This housing joins the third and fourth axes of a 10 kg robot arm and carries both drives. Datum: axis 3, with z along it toward the upper arm, x forward, y up.

- Axis 3 reducer: seat z 46, pilot 113 mm, sixteen M5 on 123.
- Axis 3 motor: seat z 0, facing −z, pilot 70, four M5 on 90.
- Axis 4 lies along x at y 175. Reducer: seat x 110, pilot 90, flange 115, twelve M4 on 102.
- Axis 4 motor: axis y 120, seat x 48, facing −x, pilot 50, four M4 on 70.
- Spur gears between them, 68 and 46 mm across, from x 65.5 to 79.
- Cable entry: M32x1.5 at x 50, y 184, z 68. Cables reach both motors.
- Caps: at z −68 and x −71.
- Bearing sleeve: on the axis 4 reducer's flange, in a 117 mm bore open at x 138, sealed by an O-ring.
- Wrist cables: along axis 4 in a guard tube, with a lip seal 27 x 40 x 7 at x 53.5.
- Side plate: 86 x 88 mm at z −68, centred on x 31, y 163, four M4.
- User's valves: four M6 on top, at y 246. Cable brackets: four M5 at z 68, two M4 at x −71.
- Torque about axis 3: 612 N m peak. End stop: 15 kN at 80 mm radius, beside the reducer.
- IP54; 400 a year.

Two drives at right angles need a barrel round axis 3 and a tube along axis 4, joined by a web. I cast them as one piece in A356, because the seats must keep their places to each other and the elbow's weight loads the joint behind it.

The barrel is 176 mm across, which leaves a rim outside the reducer's M5 circle for the stop's screws and dowels. The tube is an oval of 66 mm radius that encloses both the axis 4 motor and the reducer's line, with 7 mm walls.

One core forms the motor and cable room, with a way down to the axis 3 motor and a 60 mm side window. The other forms the gear room, from x 61 to 83, so the gear teeth have about 4 mm at each end. The axis 4 reducer's grease port stands at x 89, y 183, which leaves 2.6 mm of metal between its passage and the end of one of the reducer's M4 holes. At x 95 it would cut 3.4 mm into that hole, and grease could creep out along the screw.

Machined faces carry 3 mm of stock, but the axis 4 motor's seat and the floor of the axis 3 reducer's bore only 2 mm. Milling from five sides then cuts the seats, and paint seals the outside.

CAD program (CadQuery, mm):

```python
"""Elbow housing."""

import math

import cadquery as cq

PITCH = {3: 0.5, 4: 0.7, 5: 0.8, 6: 1, 8: 1.25, 10: 1.5, 12: 1.75}
WAYS = {"+X": (1, 0, 0), "-X": (-1, 0, 0), "+Y": (0, 1, 0), "-Y": (0, -1, 0), "+Z": (0, 0, 1), "-Z": (0, 0, -1)}
STOCK = 3  # on machined faces of castings
DRAFT, POCKET_DRAFT = 1, 2
LEAD_IN = 0.5
STOP_THREAD = 16
DOWEL = (8, 20)
ZERO_NOTCH = (6, 3)  # width, depth: an axis is at zero when a gauge blade enters the notches of both its links
CENTRE = [(0, 0)]


class Holes:
    """Like holes in the face that looks along way at level; at holds their two other coordinates."""

    def __init__(self, kind, way, level, at, d, depth, through=False, fine=0):
        self.kind = kind  # drill, ream, tap, sink (flat floor) or seat (H7, with a lead-in)
        self.way = way
        self.level = level
        self.at = at
        self.d = d
        self.depth = depth
        self.through = through
        self.fine = fine

    @property
    def pitch(self):
        return self.fine or PITCH[self.d]

    @property
    def floor(self):
        return self.level - self.depth * sum(WAYS[self.way])

    @property
    def drilled(self):
        return self.depth + (0 if self.through else 2 * self.pitch if self.kind == "tap" else self.kind == "ream")

    @property
    def drill_d(self):
        return round(self.d - (self.pitch if self.kind == "tap" else 0.2 * (self.kind == "ream")), 2)


class Motor:
    """AC servo motor."""

    def __init__(self, size, pilot, pcd, screw):
        self.size = size
        self.pilot = pilot
        self.pcd = pcd
        self.screw = screw


class Cycloid:
    """Two-stage cycloidal reducer: the case seats on z = 0, the output face looks toward +z."""

    def __init__(self, pilot, case_bolts, motor_gap, seal):
        self.pilot = pilot
        self.case_bolts = case_bolts
        self.motor_gap = motor_gap  # from the motor's flange to the seat
        self.seal = seal


class Stop:
    """A ring sector about its joint's axis, standing on z = 0 toward +x. Its dowels take the blow."""

    def __init__(self, radii, screws, dowels, bearing):
        self.radii = radii  # inner, of the screws, outer
        self.screws = screws  # their bearings
        self.dowels = dowels  # radius, bearing
        self.bearing = bearing  # on its link


def polar(radius, angle, centre=(0, 0)):
    return centre[0] + radius * math.cos(math.radians(angle)), centre[1] + radius * math.sin(math.radians(angle))


def ring(pcd, count, start=0.0, centre=(0, 0)):
    return [polar(pcd / 2, start + 360 * k / count, centre) for k in range(count)]


def corners(u, v, centre=(0, 0)):
    return [(centre[0] + a * u, centre[1] + b * v) for a, b in ((1, 1), (-1, 1), (-1, -1), (1, -1))]


def motor_taps(motor, way, level, centre, depth):
    return Holes("tap", way, level, ring(motor.pcd, 4, 45, centre), motor.screw, depth)


def motor_bores(motor, unit, way, level, centre):
    """Motor pilot, lip seal seat and the input gear's way through the wall."""
    pilot = Holes("seat", way, level, [centre], motor.pilot[0], motor.pilot[1] + 1)
    seal = Holes("seat", way, pilot.floor, [centre], unit.seal[1], unit.seal[2] + 3)
    return pilot, seal, Holes("sink", way, seal.floor, [centre], unit.seal[0] + 6, 14, True)


def case_taps(unit, way, level, centre, depth):
    return Holes("tap", way, level, ring(*unit.case_bolts[:2], 0, centre), unit.case_bolts[2], depth)


def stop_taps(stop, way, level, centre):
    return Holes("tap", way, level, [polar(stop.radii[1], stop.bearing + turn, centre) for turn in stop.screws], 8, STOP_THREAD + 2)


def stop_dowels(stop, way, level, centre):
    at = [polar(r, stop.bearing + turn, centre) for r, turn in stop.dowels]
    return Holes("ream", way, level, at, DOWEL[0], DOWEL[1] / 2 + 1)


def grease_port(way, level, at, wall):
    """Spot face, M10x1 thread for a sealing plug, and the passage behind it."""
    spot = Holes("sink", way, level + 8 * sum(WAYS[way]), [at], 16, 8)
    return spot, Holes("drill", way, level, [at], 9, wall, True), Holes("tap", way, level, [at], 10, 10, fine=1)


ELBOW_OFFSET = 175
MOTOR_80 = Motor(80, (70, 3), 90, 5)
MOTOR_60 = Motor(60, (50, 3), 70, 4)
SMALL_CYCLOID = Cycloid((113, 18), (123, 16, 5), 46, (30, 47, 7))
J4_FLANGE = (115, 9)
J4_PILOT = (90, 8)
J4_BOLTS, J4_DOWEL_AT = (102, 12, 9), 24
MODULE = 1
WHEEL_TEETH = 66
PINION_TEETH = 44
J3_ZERO = 90
J3_SEAT = SMALL_CYCLOID.motor_gap
BARREL_R, BARREL_NECK_R, BARREL_STEP, BARREL_NEAR, BARREL_ROOM_R = 88, 77, -24, -68, 61
BODY_R, BODY_LOW, BODY_REAR, BODY_CHIN, BODY_FRONT, BODY_WALL = 66, 140, -71, 133, 138, 7
WEB = [(-40, 20), (84, -22), (122, 84), (122, 130), (-40, 130)]
WEB_HALF, WEB_POCKET_FLOOR = 43, -12
WEB_POCKET = [(38, 70, 3), (64, 48, 40), (79, 8, 3), (104, 80, 5)]
NECK, NECK_NEAR = [(-60, 30), (44, 30), (36, 128), (-52, 128)], -57
SIDE_AT, SIDE_PLATE, SIDE_PAD, SIDE_WINDOW, SIDE_SCREWS = (31, 163), (86, 88, 3), 68, 60, (36, 37)
SIDE_TAPS = Holes("tap", "-Z", -SIDE_PAD, corners(*SIDE_SCREWS, SIDE_AT), 4, 8.5)
TOP_RIBS, TOP_RIB, TOP_RIB_LEVEL = (100, -20), (19, 84), 246
TOP_TAPS = Holes("tap", "+Y", TOP_RIB_LEVEL, [(x, z) for x in TOP_RIBS for z in (32, -32)], 6, 9)  # for the user's valves
J4_AXIS = (ELBOW_OFFSET, 0)
J4_MOTOR_AXIS = (ELBOW_OFFSET - MODULE * (WHEEL_TEETH + PINION_TEETH) / 2, 0)
J4_SEAT, J4_MOTOR_SEAT, GEAR_ROOM = 110, 48, (61, 83)
GUARD_SEAL = (27, 40, 7)
J3_MOTOR_SPOT = Holes("sink", "-Z", -STOCK, CENTRE, 110, STOCK)
J3_MOTOR_TAPS = motor_taps(MOTOR_80, "-Z", 0, (0, 0), 14)
J3_MOTOR_BORES = motor_bores(MOTOR_80, SMALL_CYCLOID, "-Z", 0, (0, 0))
J3_CASE_BORE = Holes("seat", "+Z", J3_SEAT, CENTRE, SMALL_CYCLOID.pilot[0], SMALL_CYCLOID.pilot[1] + 2)
J3_CASE_TAPS = case_taps(SMALL_CYCLOID, "+Z", J3_SEAT, (0, 0), 14.5)
J3_GREASE = Holes("tap", "-Z", 0, [(0, -47.5)], 10, J3_CASE_BORE.floor, True, 1)
J3_STOP = Stop((68, 77.5, 96), (-6, 6), [(77.5, -18), (77.5, 18)], 35)  # met 2 degrees past the range
J3_STOP_TAPS, J3_STOP_DOWELS = [holes(J3_STOP, "+Z", J3_SEAT, (0, 0)) for holes in (stop_taps, stop_dowels)]
ELBOW_EARTH_TAP = Holes("tap", "-X", BODY_REAR, [(172, 53)], 4, 7)  # under the rear cap
ELBOW_CAP_TAPS = Holes("tap", "-Z", BARREL_NEAR, ring(136, 3, 60), 4, 8.5)
REAR_CAP_TAPS = Holes("tap", "-X", BODY_REAR, corners(37.5, 55, ((ELBOW_OFFSET + BODY_LOW) / 2, 0)), 4, 8.5)
J4_BORES = (Holes("seat", "+X", BODY_FRONT, [J4_AXIS], J4_FLANGE[0] + 2, BODY_FRONT - J4_SEAT),
            Holes("seat", "+X", J4_SEAT, [J4_AXIS], J4_PILOT[0], 29))
J4_TAPS = Holes("tap", "+X", J4_SEAT, ring(*J4_BOLTS, J4_AXIS), 4, 12.5)
J4_DOWEL = Holes("ream", "+X", J4_SEAT, [polar(J4_BOLTS[0] / 2, J4_DOWEL_AT, J4_AXIS)], 4, 9)
J4_GREASE = grease_port("-Z", 3 - BODY_R, (89, 183), 21)  # clear of the end of the reducer's M4 hole
J4_MOTOR_BORES = (Holes("seat", "-X", J4_MOTOR_SEAT, [J4_MOTOR_AXIS], MOTOR_60.pilot[0], GEAR_ROOM[0] - J4_MOTOR_SEAT, True),
                  Holes("seat", "+X", GEAR_ROOM[0], [J4_AXIS], GUARD_SEAL[1], GUARD_SEAL[2] + 0.5),
                  Holes("sink", "+X", GEAR_ROOM[0], [J4_AXIS], 30, GEAR_ROOM[0] - J4_MOTOR_SEAT, True))
J4_MOTOR_TAPS = motor_taps(MOTOR_60, "-X", J4_MOTOR_SEAT, J4_MOTOR_AXIS, 8)
ELBOW_BRACKET_TAPS = Holes("tap", "+Z", SIDE_PAD, corners(7, 7, (61, 123 + 23)), 5, 10)
ELBOW_ENTRY = Holes("tap", "+Z", SIDE_PAD, [(50, 184)], 32, 12, True, 1.5)  # ahead of the upper arm at the end of the J3 buffer's stroke
ELBOW_FUNNEL = [(0, 33), (3, 33, 3), (18, 54, 3), (18, 58), (0, 58)]  # under it, in the motor room's front wall: radius, level
ROLL_BRACKET_Y = 186
ROLL_BRACKET_TAPS = Holes("tap", "-X", BODY_REAR, [(ROLL_BRACKET_Y + 36, z) for z in (-9, 9)], 4, 8.5)


def facing(way, level, u=0.0, v=0.0):
    """The plane that looks along way at level, centred on the two other coordinates."""
    origin = {"X": (level, u, v), "Y": (u, level, v), "Z": (u, v, level)}[way[1]]
    return cq.Plane(origin, (0, 1, 0) if way[1] == "X" else (1, 0, 0), WAYS[way])


def outline(points):
    """A polygon; a third number rounds that corner."""
    sketch = cq.Sketch().face(cq.Wire.makePolygon([cq.Vector(p[0], p[1], 0) for p in points], close=True))
    for x, y, radius in (p for p in points if len(p) == 3):
        sketch = sketch.reset().vertices(cq.NearestToPointSelector((x, y, 0))).fillet(radius)
    return sketch.reset()


def rounded(width, height, radius, centre=(0, 0)):
    return outline([(*p, radius) for p in corners(width / 2, height / 2, centre)])


def disc(radius, centre=(0, 0)):
    return cq.Sketch().push([centre]).circle(radius).reset()


def oval(a, b, radius):
    """A stadium about the line from a to b."""
    dx, dy = b[0] - a[0], b[1] - a[1]
    middle = ((a[0] + b[0]) / 2, (a[1] + b[1]) / 2)
    return cq.Sketch().push([middle]).slot(math.hypot(dx, dy), 2 * radius, math.degrees(math.atan2(dy, dx))).reset()


def raised(sketch, start, end, taper=0, plane="XY"):
    """Extrudes sketch from one level of the plane to another; it narrows by the draft angle taper on the way."""
    return cq.Workplane(plane).workplane(offset=start).placeSketch(sketch).extrude(end - start, taper=taper)


def turned(profile, on=cq.Plane.XY()):
    """Revolves a closed profile of (radius, height) about the plane's normal."""
    solid = cq.Workplane("XZ").placeSketch(outline(profile)).revolve(360, (0, 0, 0), (0, 1, 0))
    return cq.Workplane(obj=solid.val().moved(on.location))


def drill(body, *patterns):
    """Cuts hole patterns. A blind thread has its tap drill below it."""
    for holes in patterns:
        r, depth = holes.d / 2, holes.depth
        wall = [(r + LEAD_IN, 0), (r, -LEAD_IN), (r, -depth)] if holes.kind == "seat" else [(r, 0), (r, -depth)]
        if holes.drilled > depth:
            wall += [(holes.drill_d / 2, -depth), (holes.drill_d / 2, -holes.drilled)]
        tool = turned([(0, 0), *wall, (0, -holes.drilled)]).val()
        body = body.cut(cq.Compound.makeCompound([tool.moved(facing(holes.way, holes.level, *p).location) for p in holes.at]))
    return body


def face_off(body, way, level, area=None, stock=12):
    """Mills away what stands beyond level: over the whole piece, or inside area."""
    if area is None:
        area = cq.Sketch().rect(800, 800)
    plane, sign = {"X": ("YZ", 1), "Y": ("XZ", -1), "Z": ("XY", 1)}[way[1]]
    return body.cut(raised(area, sign * level, sign * (level + stock * sum(WAYS[way])), plane=plane))


def roof(body, plane, level):
    """Trims the end along the plane's x to a ridge at level, with draft to both sides of the parting z = 0."""
    reach = 200
    low = level - reach * math.tan(math.radians(DRAFT))
    waste = [(level, 0), (level + reach, 0), (level + reach, reach), (low, reach)]
    upper = cq.Workplane(plane).polyline(waste).close().extrude(400, both=True)
    return body.cut(upper.union(upper.mirror("XY")))


def zero_notch(radius, bearing, centre=(0, 0), depth=ZERO_NOTCH[1]):
    """The plan of a notch in a rim."""
    half = ZERO_NOTCH[0] / 2
    return oval(polar(radius - depth + half, bearing, centre), polar(radius + 2 * half, bearing, centre), half)


def body_section(inset=0.0):
    return oval((BODY_LOW, 0), J4_AXIS, BODY_R - inset)


def elbow_outside():
    pilot = J3_CASE_BORE.d / 2 - STOCK
    near = BARREL_NEAR - STOCK
    body = roof(raised(body_section(), BODY_REAR - STOCK, BODY_FRONT, plane="YZ"), "XZ", BODY_CHIN)
    body = body.edges().filter(lambda e: e.Center().x > BODY_CHIN - 3 and abs(e.Center().z) > 1).fillet(9)
    body = body.union(turned([(0, -30), (BODY_R - 0.5, -30), (BODY_R - 0.5, STOCK, 4), (0, STOCK + 2)],
                             facing("+X", BODY_FRONT, *J4_AXIS)))
    body = body.union(turned([(0, near), (BARREL_NECK_R - 1, near, 4), (BARREL_NECK_R, BARREL_STEP - 12, 8),
                              (BARREL_R - 0.5, BARREL_STEP, 10), (BARREL_R, 0), (BARREL_R - 1, J3_SEAT + STOCK),
                              (0, J3_SEAT + STOCK)]))
    web = raised(outline([(*p, 14) for p in WEB]), 0, WEB_HALF, DRAFT).faces(">Z").edges().fillet(5)
    neck = raised(outline([(*p, 14) for p in NECK]), 0, -NECK_NEAR, DRAFT).faces(">Z").edges().fillet(12)
    body = body.union(web).union(web.mirror("XY")).union(neck.mirror("XY"))
    body = body.cut(raised(outline(WEB_POCKET), -WEB_HALF - 16, WEB_POCKET_FLOOR, POCKET_DRAFT))
    pad = raised(rounded(SIDE_PLATE[0] + 5, SIDE_PLATE[1] + 5, 10, SIDE_AT), 45, SIDE_PAD + STOCK, 4)
    body = body.union(pad).union(pad.mirror("XY"))
    for x in TOP_RIBS:
        half, reach = TOP_RIB[0] / 2, TOP_RIB[1] / 2
        plan = [(x + half, 0), (x + half - 1, reach, 8), (x - half + 1, reach, 8), (x - half, 0), (x - half + 1, -reach, 8), (x + half - 1, -reach, 8)]
        body = body.union(raised(outline(plan), -ELBOW_OFFSET - 40, -TOP_RIB_LEVEL - 2 * STOCK, plane="XZ"))
    body = roof(body, "YZ", TOP_RIB_LEVEL + STOCK)
    body = body.cut(turned([(0, near - 1), (BARREL_ROOM_R + 1, near - 1), (BARREL_ROOM_R - 1, -STOCK, 4), (0, -STOCK)]))
    return body.cut(turned([(0, J3_SEAT + 4), (pilot, J3_SEAT + 4), (pilot - 1, J3_CASE_BORE.floor + 2, 3), (0, J3_CASE_BORE.floor + 2)]))


def j4_motor_pad(margin=0.0):
    return rounded(MOTOR_60.size + 2 * margin, MOTOR_60.size + 2 * margin, 10 + margin, J4_MOTOR_AXIS)


def elbow_room():
    """Room of the J4 motor and the harness, with the side window and the way down to the J3 motor."""
    room = raised(body_section(BODY_WALL), BODY_REAR - STOCK, J4_MOTOR_SEAT + 2, plane="YZ").faces(">X").edges().fillet(3)
    room = room.cut(raised(j4_motor_pad(), J4_MOTOR_SEAT - 2, J4_MOTOR_SEAT + 3, plane="YZ"))
    for y, z in REAR_CAP_TAPS.at + ELBOW_EARTH_TAP.at:
        room = room.cut(raised(oval((y, z), (y, 1.2 * z), 6), BODY_REAR - 4, BODY_REAR + 16, plane="YZ"))
    room = room.cut(raised(rounded(30, 32, 6, (ROLL_BRACKET_TAPS.at[0][0] + 9, 0)), BODY_REAR - 4, BODY_REAR + 14, plane="YZ"))
    for at in SIDE_TAPS.at:
        room = room.cut(raised(disc(6, at), -SIDE_PAD, 20 - SIDE_PAD))
    return (
        room.union(raised(rounded(SIDE_WINDOW, SIDE_WINDOW, 10, SIDE_AT), -SIDE_PAD - STOCK, -44))
        .union(turned(ELBOW_FUNNEL, facing("+Z", 0, *ELBOW_ENTRY.at[0])))
        .union(raised(rounded(46, 32, 10, (-4, -33)), -122, -45, plane="XZ"))
    )


def gear_room():
    flange, pilot = [holes.d / 2 - STOCK for holes in J4_BORES]
    room = turned([(0, GEAR_ROOM[0]), (38, GEAR_ROOM[0], 3), (pilot, GEAR_ROOM[1]), (pilot, J4_SEAT + STOCK), (flange, J4_SEAT + STOCK, 3),
                   (flange, BODY_FRONT + 6), (0, BODY_FRONT + 6)], facing("+X", 0, *J4_AXIS))
    return room.union(raised(rounded(64, 64, 8, J4_MOTOR_AXIS), *GEAR_ROOM, plane="YZ"))


def elbow_notch():
    return zero_notch(BARREL_R - 1, J3_ZERO + 90)


elbow = elbow_outside().cut(elbow_room()).cut(gear_room())
elbow = face_off(elbow, "-X", BODY_REAR, body_section(-2))
elbow = face_off(elbow, "-X", J4_MOTOR_SEAT, j4_motor_pad(1))
elbow = face_off(elbow, "+X", BODY_FRONT)
elbow = face_off(elbow, "-Z", BARREL_NEAR)
elbow = face_off(elbow, "+Z", SIDE_PAD)
elbow = face_off(elbow, "+Z", J3_SEAT, disc(BARREL_R + 1))
elbow = face_off(elbow, "+Z", J3_SEAT - ZERO_NOTCH[0], elbow_notch())
elbow = face_off(elbow, "+Y", TOP_RIB_LEVEL)
elbow = drill(elbow, J3_MOTOR_SPOT, *J3_MOTOR_BORES, J3_MOTOR_TAPS, J3_GREASE, ELBOW_CAP_TAPS, SIDE_TAPS, *J4_GREASE)
elbow = drill(elbow, J3_CASE_BORE, J3_CASE_TAPS, J3_STOP_TAPS, J3_STOP_DOWELS, ELBOW_BRACKET_TAPS, ELBOW_ENTRY)
elbow = drill(elbow, *J4_BORES, J4_TAPS, J4_DOWEL, *J4_MOTOR_BORES, J4_MOTOR_TAPS, REAR_CAP_TAPS, ELBOW_EARTH_TAP, ROLL_BRACKET_TAPS, TOP_TAPS)

result = elbow
```
